This is the heated lower cooking surface of a contact grill. Millimetres: x from the middle, y rearward from a line 207 in front of the hinge axis, z up from the face.

- Take two 120 × 120 sandwiches. The face slopes 3° forward; fat must drop into a tray open over y −37 to −6.
- Hold an 825 W, 6.6 mm heater tube: a 180 × 110 loop centred at y 92, corner radius 25.
- Carry a 16 mm thermostat cap and a thermal fuse.
- Be earthed, by a ring terminal under an M4 screw, since the heater runs on 230 V.
- The housing below is held by four 4.2 mm screws at x ±103, y 28 and 156, z −16.5. They also clamp a 0.3 mm heat shield between it and the plate's posts.
- Two 10 mm hinge pins, spanning x 96.5 to 110.5 on each side, float with their axes from z −20 up to z 1, and pull up with 35 N each. Beside them, 25 mm lugs at x ±87 pass through.
- Closed, the upper plate's face is at z 18, with walls at x ±141.
- The open upper plate drips near y 235.
- Wiped with damp cloths; 300,000 a year.

Heat must spread fast from one tube, and the back needs many seats, so the plate is die-cast in aluminium A380 with a PTFE coat. The floor is 2.4 mm thick, and the twelve ribs are hollow behind to keep the section even.

A 15 mm wall at x ±133.5 keeps fat in and leaves 4.5 to 5 mm to the upper plate's wall. It turns inward toward the rolled front lip. Five 9 mm studs at the lip stop food sliding off; they stand 42 mm apart, so fat passes between them.

The heater lies in a cast U whose legs are rolled over it. The thermostat's seat runs into that channel at a corner, to feel the heat early.

Hollow blocks cover the hinge slots. Each pin bears on a 2.3 mm wall: 35 N / (2.3 × 10) is 1.5 MPa. Notches let the lugs through, and a trough in the rear edge catches the open lid's drips.

CAD program (CadQuery, mm):

```python
"""Lower plate."""

import cadquery as cq
from math import cos, pi, radians, sin, sqrt, tan

pivot_y = 207
pivot_z = 1
plate_half, plate_corner, plate_edge, plate_draft = 148, 8, 3, 2
plate_wall = 2.4
skirt = 4.5
skirt_wall = 2.3
rib_hollow_r = 1.9
rib_pitch, rib_r, rib_draft, fence_top, fence_draft, fence_root, bow_y = 21, 3, 10, 2, 4, 1.2, -325
lower_rear, lower_lip_y, lower_lip_r, lower_lip_z = 230, -4, 20, -17
lower_fence_x, lower_fence_h, lower_fence_corner, lower_bow_r = 133.5, 15, 14, 520
funnel, funnel_r, fence_nose_y, fence_nose_r = [(lower_fence_x, 17), (122, -12), (120.5, -35)], 30, 6, 28
lower_ribs, lower_rib_bow, outer_rib_front = 12, 501, 26
studs, stud_y, stud_h, stud_tip, stud_draft = 5, -7, 9, 2.3, 13
gutter_half, gutter_side = 73, [(200, 5), (200, -1.7), (230, -9.8), (238.5, -10.8), (239, 5)]  # y, z; under the open lid's wall
lower_front = lower_lip_y - lower_lip_r - 1
block_x, block_w, block_y, block_l, block_h, block_r = 103, 41.5, 198, 28.5, 11, 5
notch_x = 74
notch_y = 193
lug_x = 87
bracket_w = 19
knuckle_r = 5
knuckle_l = 33
slot_play = 0.3
loop_y, loop_w, loop_l, loop_r, loop_gap = 92, 180, 110, 25, 48
heater_r = 3.3
heater_z = -6
channel_wall, channel_tip, channel_leg = 1.6, 1.2, 3.6
post_pitch, post_z, post_hole, boss_z, boss_hole, back_z = (206, 128), -16.5, 12, -9, 7, -0.2
post_r = 4.7
spigot_r = 3.3
spigot_h = 1.8
post_pilot, pilot = 3.3, 2.8  # 0.8 x the 4.2 and 3.5 mm screws that form their threads in the aluminium
thermostat_to_heater = 17
thermostat_pitch = 24
thermostat_seat = -3.4
fuse_at = (-69, 22)
fuse_r = 3.5
clip_reach = 16
clip_at = (fuse_at[0] - fuse_r + clip_reach, fuse_at[1])
earth_at = (-31.5, 38)
earth_tap = 8.5
shield_t = 0.3
LOWER_BACK = (0, loop_y, 0)
THERMOSTAT = cq.Location((loop_w / 2 - loop_r, loop_l / 2 - loop_r, 0), (0, 0, 1), 45) * cq.Location((loop_r - thermostat_to_heater, 0, 0))  # in the loop's corner, clear of the heater's cold end
SIDES = (-1, 1)
posts = [(i * post_pitch[0] / 2, j * post_pitch[1] / 2) for i in SIDES for j in SIDES]
thermostat_screws = [(THERMOSTAT * cq.Location((0, s * thermostat_pitch / 2, 0))).toTuple()[0][:2] for s in SIDES]
spigot_z = post_z - spigot_h


def both(body):
    return body.mirror("YZ", (0, 0, 0), union=True)


def rounded_rect(width, length, r):
    return cq.Sketch().rect(width, length).vertices().fillet(r)


def post(places, z0, z1, r, draft=2):
    """Round bosses or cores of radius r at z1 that widen by their draft toward z0."""
    h, start, along = abs(z1 - z0), cq.Vector(0, 0, z0), cq.Vector(0, 0, z1 - z0)
    if draft:
        body = cq.Solid.makeCone(r + h * tan(radians(draft)), r, h, start, along)
    else:
        body = cq.Solid.makeCylinder(r, h, start, along)
    return cq.Workplane("XY").pushPoints(places).eachpoint(lambda at: body.moved(at))


def u_slot(r, depth, length):
    """A drafted slot along x, with its round end about the origin and its mouth at z = depth."""
    mouth = r + depth * tan(radians(1.5))
    return (
        cq.Workplane("YZ")
        .polyline([(r, 0), (mouth, depth), (-mouth, depth), (-r, 0)])
        .threePointArc((0, -r), (r, 0))
        .close()
        .extrude(length)
    )


def under_lower_face(depth):
    """All that lies more than depth under the lower cooking face and its rolled lip."""
    r = lower_lip_r - depth
    return (
        cq.Workplane("XY", origin=(0, lower_lip_y - r, -depth - 120))
        .box(440, 400, 120, centered=(True, False, False))
        .edges("<Y and >Z")
        .fillet(r)
    )


def plate_plan(rear, front, z0, z1, inset=0):
    """A plate's drafted outline, which runs out past its lip."""
    grow = -(z0 + skirt) * tan(radians(plate_draft)) - inset
    return (
        cq.Workplane("XY", origin=(0, (rear + front) / 2, z0))
        .placeSketch(rounded_rect(2 * (plate_half + grow), abs(rear - front) + 2 * grow, plate_corner + grow))
        .extrude(z1 - z0, taper=plate_draft)
    )


def rib(x, y0, y1, r, z=0):
    """A rounded rib, r high, with round ends."""
    return (
        cq.Workplane("XY", origin=(x, (y0 + y1) / 2, z - 0.5))
        .slot2D(y1 - y0 + 2.2 * r, 2.2 * r, 90)
        .extrude(r + 0.5, taper=rib_draft)
        .faces(">Z")
        .edges()
        .fillet(0.85 * r)
    )


def fence(path, height, foot):
    """The round-topped wall that keeps the fat on a plate."""
    top = fence_top / 2
    root = top + (height - foot) * tan(radians(fence_draft))
    section = (
        cq.Sketch()
        .polygon([(-root, foot), (root, foot), (top, height), (-top, height), (-root, foot)])
        .vertices(">Y")
        .fillet(0.9 * top)
    )
    along = path.tangentAt(0)
    start = cq.Plane(path.startPoint(), along.cross(cq.Vector(0, 0, 1)), along * -1)
    return cq.Workplane(start).placeSketch(section).sweep(path)


def heater_path():
    x, y, end, r = loop_w / 2, loop_l / 2, loop_gap / 2, loop_r
    return (
        cq.Workplane("XY", origin=(0, 0, heater_z))
        .moveTo(end, y)
        .lineTo(x - r, y)
        .tangentArcPoint((r, -r))
        .lineTo(x, r - y)
        .tangentArcPoint((-r, -r))
        .lineTo(r - x, -y)
        .tangentArcPoint((-r, r))
        .lineTo(-x, y - r)
        .tangentArcPoint((r, r))
        .lineTo(-end, y)
        .wire()
    )


def heater_channel():
    """Drawn with its legs rolled over the heater. It is cast as an open U, and they are rolled once the heater lies in it."""
    r, outer, top, lean = heater_r, heater_r + channel_wall, back_z - heater_z, (channel_wall - channel_tip) / 2
    wrap = (channel_wall - lean) * channel_leg / channel_wall / (r + channel_wall / 2)

    def rim(radius, angle):
        return radius * cos(angle), -radius * sin(angle)

    return (
        cq.Workplane("YZ", origin=(loop_gap / 2, loop_l / 2, heater_z))
        .polyline([(-outer, 0), (-outer - 0.3, top), (outer + 0.3, top), (outer, 0)])
        .threePointArc(rim(outer, wrap / 2), rim(outer, wrap))
        .lineTo(*rim(r, wrap))
        .threePointArc((0, r), rim(r, pi - wrap))
        .lineTo(*rim(outer, pi - wrap))
        .threePointArc(rim(outer, pi - wrap / 2), (-outer, 0))
        .close()
        .sweep(heater_path())
    )


def plate_back(plate, place):
    """Adds the heater channel, the thermostat's seat, the cored bosses and the M4 earth thread to the plate."""
    low_bosses = [*thermostat_screws, clip_at]
    # for a 16 mm cap in heat-transfer paste; it runs into the channel, and so feels the heater early
    seat = (
        cq.Workplane(cq.Plane(THERMOSTAT * cq.Location((3, 0, thermostat_seat))))
        .slot2D(6 + 16.4, 16.4)
        .extrude(back_z - thermostat_seat, taper=-2)
    )
    bosses = (
        heater_channel()
        .union(seat)
        .union(post(posts, back_z, post_z + shield_t, post_r))
        .union(post(posts, post_z + 1, spigot_z, spigot_r))  # spigots locate shield and housing
        .union(post([earth_at], back_z, post_z, 4))
        .union(post(low_bosses, back_z, boss_z, 3.6))
    )
    holes = (
        post(posts, spigot_z, spigot_z + post_hole, post_pilot / 2, 1.2)
        .add(post(low_bosses, boss_z, boss_z + boss_hole, pilot / 2, 1.2))
        .add(post([earth_at], post_z, post_z + earth_tap, 2, 0))
        .add(post([earth_at], post_z, post_z + post_hole, 1.65, 0))
    )
    return plate.union(bosses.translate(place)).cut(holes.translate(place))


def hinge_block(inset=0):
    """The hollow cover over the right pivot's slot."""
    return (
        cq.Workplane("XY", origin=(block_x + inset, block_y + inset, -1 - 2 * inset))
        .rect(block_w - 2 * inset, block_l - 2 * inset, centered=False)
        .extrude(block_h + 1 + inset, taper=3)
        .edges()
        .filter(lambda e: e.Center().z > 0 and e.Center().x > block_x + inset + 1)
        .fillet(block_r - inset)
    )


def pivot_slot(end_z, mouth_z):
    """Half of the upright slot in which the right knuckle floats: it stops at end_z, and is open at mouth_z below."""
    return (
        u_slot(knuckle_r + slot_play, end_z - mouth_z - slot_play, 8)
        .rotate((0, 0, 0), (1, 0, 0), 180)
        .translate((block_x - 2, pivot_y, end_z - slot_play))
    )


def lug_notch(grow=0):
    """The right lug's way through the lower plate. Grown, it is the lip round that, which sheds drips and carries the slot down to the base."""
    width, length = block_x - 0.1 - notch_x + 2 * grow, 60
    return (
        cq.Workplane("XY", origin=(notch_x - grow + width / 2, notch_y - grow + length / 2, 3))
        .placeSketch(rounded_rect(width, length, 2 + grow))
        .extrude(-3 - skirt, taper=plate_draft)
    )


def gutter(inset):
    """The dip in the lower plate's rear edge that catches what drips off the open lid."""
    side = cq.Workplane("YZ", origin=(-gutter_half - 5, 0, 0)).polyline(gutter_side).close()
    if inset:
        side = side.offset2D(-inset)
    top = gutter_half - inset
    foot = top - 20 / tan(radians(85))
    ends = (
        cq.Workplane("XZ")
        .polyline([(top, 10), (top, 0), (foot, -20), (-foot, -20), (-top, 0), (-top, 10)])
        .close()
        .extrude(-300)
    )
    return (
        side.extrude(2 * (gutter_half + 5))
        .edges("|X")
        .filter(lambda e: e.Center().z < -skirt)
        .fillet(3.5 - inset)
        .intersect(ends)
    )


def thrust_rib(crest_z, root_z):
    """The rib against which the right knuckle's end runs."""
    grow = (root_z - crest_z) * tan(radians(2))
    return (
        cq.Workplane("XY", origin=(lug_x - bracket_w / 2 + knuckle_l + 2 * slot_play + 1, notch_y + 2 + 25, crest_z))
        .rect(2, 50)
        .workplane(offset=root_z - crest_z)
        .rect(2 + 2 * grow, 50 + 2 * grow)
        .loft(ruled=True)
    )


xs = [(i - (lower_ribs - 1) / 2) * rib_pitch for i in range(lower_ribs)]
ribs = [(x, outer_rib_front if abs(x) == xs[-1] else 0, bow_y + sqrt(lower_rib_bow**2 - x**2)) for x in xs]
stud_places = [((i - (studs - 1) / 2) * 2 * rib_pitch, stud_y) for i in range(studs)]

half = [*funnel[::-1], (lower_fence_x, bow_y + sqrt(lower_bow_r**2 - lower_fence_x**2))]
pan = (
    cq.Workplane("XY")
    .polyline(half)
    .threePointArc((0, bow_y + lower_bow_r), (-half[-1][0], half[-1][1]))
    .polyline([(-x, y) for x, y in half[::-1]])
    .close()
    .val()
)
pan = pan.fillet2D(lower_fence_corner, [v for v in pan.Vertices() if v.Y > funnel[0][1] + 1])
pan = pan.fillet2D(funnel_r, [v for v in pan.Vertices() if funnel[1][1] - 1 < v.Y < funnel[0][1] + 1])
pan_sides = cq.Wire.assembleEdges([e for e in pan.Edges() if e.Center().y > funnel[2][1] + 1])

# the wall falls to the lip in a quarter round
nose = (
    cq.Workplane("XY", origin=(0, fence_nose_y - fence_nose_r, lower_fence_h + 0.1 - 50))
    .box(2 * plate_half, 300, 50, centered=(True, False, False))
    .edges("<Y and >Z")
    .fillet(fence_nose_r)
)
wall_round_pan = fence(pan_sides, lower_fence_h, lower_lip_z + 2).intersect(nose)

stud = post([(0, 0)], -2, stud_h, stud_tip, stud_draft).faces(">Z").edges().fillet(stud_tip)

# the plate, rounded along the rim of its cooking face and lip
plate = (
    plate_plan(lower_rear, lower_front, lower_lip_z, 5)
    .intersect(under_lower_face(0))
    .faces(">Z or %CYLINDER")
    .edges()
    .filter(lambda e: e.Center().z > lower_lip_z + 1 and abs(e.Center().y - lower_lip_y) > 1)
    .fillet(plate_edge)
)


def at_fence_root(edge):
    """Whether an edge lies where the wall meets the plate."""
    middle = cq.Vertex.makeVertex(*edge.positionAt(0.5).toTuple())
    return all(body.val().distance(middle) < 0.01 for body in (plate, wall_round_pan))


part = plate.union(wall_round_pan).edges().filter(at_fence_root).fillet(fence_root)
part = (
    part.union(cq.Workplane("XY").add([rib(*r, rib_r).val() for r in ribs]))
    .union(both(hinge_block()))
    .union(cq.Workplane("XY").pushPoints(stud_places).eachpoint(lambda at: stud.val().moved(at)))
)

# the hollow underside
hollow = (
    under_lower_face(plate_wall)
    .intersect(plate_plan(lower_rear, lower_front, -20, 0, skirt_wall))
    .cut(both(lug_notch(skirt_wall)))
)
part = (
    part.cut(under_lower_face(skirt))
    .cut(hollow)
    .cut(cq.Workplane("XY").add([rib(*r, rib_hollow_r, -plate_wall).val() for r in ribs]))
    .cut(post(stud_places, -4, 4, 1.3, 6))
)

# the gutter and the hinge
dip = gutter(0)
part = (
    part.union(dip.intersect(under_lower_face(skirt)))
    .union(dip.intersect(under_lower_face(1)).intersect(plate_plan(lower_rear, lower_front, -20, 0, 1)))
    .cut(gutter(plate_wall))
    .cut(both(lug_notch()))
    .cut(both(hinge_block(skirt_wall).cut(thrust_rib(-plate_wall, block_h))))
    .cut(both(pivot_slot(pivot_z, -skirt)))
)

result = plate_back(part, LOWER_BACK)
```
